Background: the shoulder joint of a robot ends its travel, in both directions, against one fixed lug on the joint's reducer. Radii are from the joint's axis, heights from the reducer's flange.

Requirements:
- The lug sits over two of the flange's M10 screw places, at radius 188 mm and 5.6° to either side of the lug's middle line. A 16 mm dowel stands 18 mm out of the flange on that line, at radius 190 mm.
- On each side a round pad arrives, 40 mm across, its centre at radius 196 mm and 37 mm high. It touches when its own radial plane is 22.5° from the lug's. Its face is parallel to that plane and 43 mm nearer to the lug.
- Each pad pushes with up to 41 kN.
- The moving arm's hub turns within radius 170 mm, and the arm passes over at 58 mm.
- Workshop air with spatter. 1,000 a year.

The pads must land flat, or their edges tear. Both flanks therefore lean 22.5° from the middle line, which makes a wedge about 53 mm wide inside and 89 mm outside. It runs from radius 176 to 220 mm and covers the pad's full 40 mm.

It is 55 mm high, 3 mm below the passing arm. The pad reaches up to 57 mm, so only its outermost 2 mm has nothing behind it.

The dowel takes the push: 41,000 / 201 mm² = 204 MPa in shear, before any help from friction. In the lug it bears on 16 x 18 mm with 142 MPa, which C45 carries well.

The force acts 37 mm up and tries to tip the lug. Two M10 screws hold it down through 40 mm of steel, with their heads sunk 15 mm in 17 mm counterbores.

The shape is straight-sided, so I mill it from flat bar and powder coat it. The underside, the dowel hole and the seats of the screw heads are masked and stay bare: a coat of 0.06 to 0.1 mm would close the hole, which has only 0.03 mm of play, and would creep under the screws and slacken them.

The model, in build123d:

```python
"""Stop lug."""

import math
from functools import cache
from typing import NamedTuple
from build123d import *

SHOULDER_OUT, SHOULDER_HIGH = 350, 815
LEAD = 0.5
PITCH = {3: 0.5, 4: 0.7, 5: 0.8, 6: 1, 8: 1.25, 10: 1.5, 12: 1.75, 16: 2, 20: 2.5}
TAP_DRILL = {3: 2.5, 4: 3.3, 5: 4.2, 6: 5, 8: 6.8, 10: 8.5, 12: 10.2, 16: 14, 20: 17.5}
CLEAR = {3: 3.4, 4: 4.5, 5: 5.5, 6: 6.6, 8: 9, 10: 11, 12: 13.5, 16: 17.5, 20: 22}
DRILL_POINT, JIG_POINT = 140, 118  # carbide drills on the machines, twist drills in the jigs


def top(z, x=0, y=0):
    return Plane((x, y, z), (1, 0, 0), (0, 0, 1))


def bottom(z, x=0, y=0):
    return Plane((x, y, z), (1, 0, 0), (0, 0, -1))


def right(y, x=0, z=0):
    return Plane((x, y, z), (1, 0, 0), (0, -1, 0))


def polar(r, angle):
    return r * math.cos(math.radians(angle)), r * math.sin(math.radians(angle))


def ring(circle, count):
    """A bolt circle that straddles its plane's X axis."""
    return tuple(polar(circle / 2, (k + 0.5) * 360 / count) for k in range(count))


def shifted(plane, x, y=0, z=0):
    return Plane(plane.from_local_coords((x, y, z)), plane.x_dir, plane.z_dir)


class Bore(NamedTuple):
    """A round seat under its plane; 'cored' is the hole that is there before."""
    plane: Plane
    d: float
    depth: float
    cored: float = 0
    lead: float = LEAD


class Holes(NamedTuple):
    plane: Plane
    spots: tuple
    d: float
    depth: float
    through: bool = True
    point: float = DRILL_POINT


def pin_hole(plane, spot, d, depth, through=False):
    """A reamed hole for a pin that goes in so deep."""
    return Holes(plane, (spot,), d, depth + (1.5 if through else 2), through)


class Taps(NamedTuple):
    """Metric threads, coarse unless a fine pitch is given; blind ones are drilled three pitches deeper."""
    plane: Plane
    spots: tuple
    d: float
    depth: float
    through: bool = False
    fine: float = 0
    point: float = DRILL_POINT

    @property
    def pitch(self):
        return self.fine or PITCH[self.d]

    @property
    def core(self):
        return self.d - self.fine if self.fine else TAP_DRILL[self.d]


def trace(points):
    """Lines and arcs round an outline. A third number rounds that corner, or chamfers it if negative."""
    path = []
    for before, (x, y, *size), after in zip([points[-1], *points], points, [*points[1:], points[0]]):
        at = Vector(x, y)
        a, b = (Vector(*before[:2]) - at).normalized(), (Vector(*after[:2]) - at).normalized()
        half = math.radians(a.get_angle(b)) / 2
        if not size or not size[0]:
            path.append((at, None))
        elif size[0] < 0:
            path += [(at - a * size[0], None), (at - b * size[0], None)]
        else:
            leg, sag = size[0] / math.tan(half), size[0] / math.sin(half) - size[0]
            path += [(at + a * leg, None), (at + b * leg, at + (a + b).normalized() * sag)]
    return [(p, q, via) for (p, _), (q, via) in zip([path[-1], *path], path) if (q - p).length > 1e-6]


def anticlockwise(points):
    return list(points if sum(a[0] * b[1] - a[1] * b[0] for a, b in zip(points, [*points[1:], points[0]])) > 0 else points[::-1])


def outline(points):
    return Face(Wire([Edge.make_three_point_arc(p, via, q) if via else Edge.make_line(p, q) for p, q, via in trace(anticlockwise(points))]))


def wedge(near, far, half, slope):
    """An outline between two places on X, whose sides open at an angle from a half width."""
    wide = half + (far - near) * math.tan(math.radians(slope))
    return [(near, -half, 2), (far, -wide, 2), (far, wide, 2), (near, half, 2)]


def spun(section, plane=Plane.XY):
    """A half section of (radius, height), revolved about the plane's axis."""
    return Solid.revolve(Plane.XZ * outline(section), 360, Axis.Z).moved(plane.location)


def prism(points, plane, height, draft=0):
    """An outline, extruded from its plane; draft leans its sides in."""
    face = outline(points)
    solid = Solid.extrude_taper(face, (0, 0, height), draft) if draft else Solid.extrude(face, (0, 0, height))
    return solid.moved(plane.location)


def block(points, plane, height, draft=0, mode=Mode.ADD):
    add(prism(points, plane, height, draft), mode=mode)


def bore(*seats):
    def mouth(r, lead):
        return [(r, -lead), (r + lead, 0), (r + lead, 0.01), (0, 0.01)] if lead else [(r, 0.01), (0, 0.01)]
    add([spun([(0, -s.depth), (s.d / 2, -s.depth), *mouth(s.d / 2, s.lead)], s.plane) for s in seats], mode=Mode.SUBTRACT)


def drilled_depth(holes):
    return holes.depth + (3 * holes.pitch if isinstance(holes, Taps) and not holes.through else 0)


def drill(*patterns):
    tools = []
    for p in patterns:
        r, deep = (p.core if isinstance(p, Taps) else p.d) / 2, drilled_depth(p)
        tip = [(0, -deep)] if p.through else [(0, -deep - r / math.tan(math.radians(p.point / 2))), (r, -deep)]
        step = [(r, -p.depth)] if deep > p.depth else []
        section = list(dict.fromkeys([*tip, *step, (p.d / 2, -p.depth), (p.d / 2, 1), (0, 1)]))
        tools += [spun(section, shifted(p.plane, *spot)) for spot in p.spots]
    add(tools, mode=Mode.SUBTRACT)


class Reducer(NamedTuple):
    """A cycloidal unit with its own main bearings. Z = 0 is the case's mounting face, the output looks along +Z."""
    flange_d: float
    flange: float
    case_circle: float
    case_count: int
    case_m: int
    spigot: float
    back: float
    out_d: float
    out: float
    out_spots: tuple
    out_m: int
    hub_d: float
    ratio: float
    kg: float
    pin: float  # a dowel clocks the case, and one the output
    out_pin_r: float
    pin_side: int = 1

    @property
    def case_spots(self):
        return ring(self.case_circle, self.case_count)

    def spots_at(self, angle):
        """The two screws of the case that straddle an angle."""
        k = round(angle * self.case_count / 360)
        return tuple(self.case_spots[(k + side) % self.case_count] for side in (0, -1))

    @property
    def case_pin(self):
        return self.pin_side * self.case_circle / 2, 0

    @property
    def out_pin(self):
        return self.out_pin_r, 0

    @property
    def tail(self):
        return self.back + 2


A1_BOLTS = tuple(polar(154, pillar + step) for pillar in (0, 120, 240) for step in (-33, -11, 11, 33))
REDUCER = {  # each ring of screws holds three times the peak torque by friction
    "A1": Reducer(450, 25, 420, 16, 12, 390, 88, 344, 45, A1_BOLTS, 12, 150, 35, 78, 10, 154),
    "A2": Reducer(410, 17, 376, 32, 10, 340, 76, 290, 55, ring(168, 18), 16, 60, 171, 66, 10, 115),
    "A3": Reducer(280, 15, 258, 16, 10, 228, 56, 205, 51, ring(116, 12), 16, 50, 140, 26, 8, 82),
    "A4": Reducer(150, 12, 138, 12, 6, 124, 26, 112, 30, ring(84, 16), 6, 52, 87, 5.4, 5, 50),
    "A5": Reducer(150, 12, 138, 12, 6, 124, 18, 112, 28, ring(84, 16), 6, 26, 87, 4.9, 5, 32, -1),  # its case's dowel lies on the opposite side
    "A6": Reducer(120, 12, 108, 12, 5, 96, 18, 84, 32, ring(46, 12), 6, 26, 81, 3.2, 5, 12),
}
R1, R2, R3, R4, R5, R6 = REDUCER.values()
DOWEL_PLAY = 0.03  # a dowel is tight in one piece, and slides into the other
SHOULDER_RIGHT = -55
A2_AT = right(SHOULDER_RIGHT, SHOULDER_OUT, SHOULDER_HIGH)
LUG_TURN, LUG_PIN, LUG_PIN_LENGTH, LUG_PIN_R = 13 * 360 / R2.case_count, 16, 55, 190  # the stop lug lies behind the link under two of the case's screws, on a dowel that clocks the case too
LUG_PIN_SPOT = polar(LUG_PIN_R, LUG_TURN)
COLUMN_LUG_PIN = Holes(A2_AT, (LUG_PIN_SPOT,), LUG_PIN, 22, False, JIG_POINT)
A2_BUFFER = (40, 28)
A2_BUFFER_SEAT = 15
LUG_R, LUG_HIGH, LUG_SLOPE = (176, 220), 55, 22.5
LUG_HALF = (polar(LUG_R[0], LUG_SLOPE)[1] - A2_BUFFER_SEAT - A2_BUFFER[1]) / polar(1, LUG_SLOPE)[0]
LUG_EDGE, LUG_GRIP, LUG_PIN_IN = wedge(*LUG_R, LUG_HALF, LUG_SLOPE), 40, COLUMN_LUG_PIN.depth - 2
LUG_HOLES = Holes(top(LUG_HIGH), R2.spots_at(0), CLEAR[R2.case_m], LUG_HIGH + 1)
LUG_SINKS = [Bore(top(LUG_HIGH, *spot), 17, LUG_HIGH - LUG_GRIP, 0, 0) for spot in LUG_HOLES.spots]
LUG_PIN_HOLE = pin_hole(bottom(0), (LUG_PIN_R, 0), LUG_PIN + DOWEL_PLAY, LUG_PIN_LENGTH - LUG_PIN_IN - R2.flange)


@cache
def make_stop_lug():
    with BuildPart() as lug:
        block(LUG_EDGE, Plane.XY, LUG_HIGH)
        bore(*LUG_SINKS)
        drill(LUG_HOLES, LUG_PIN_HOLE)
    return lug.part


result = make_stop_lug()
```
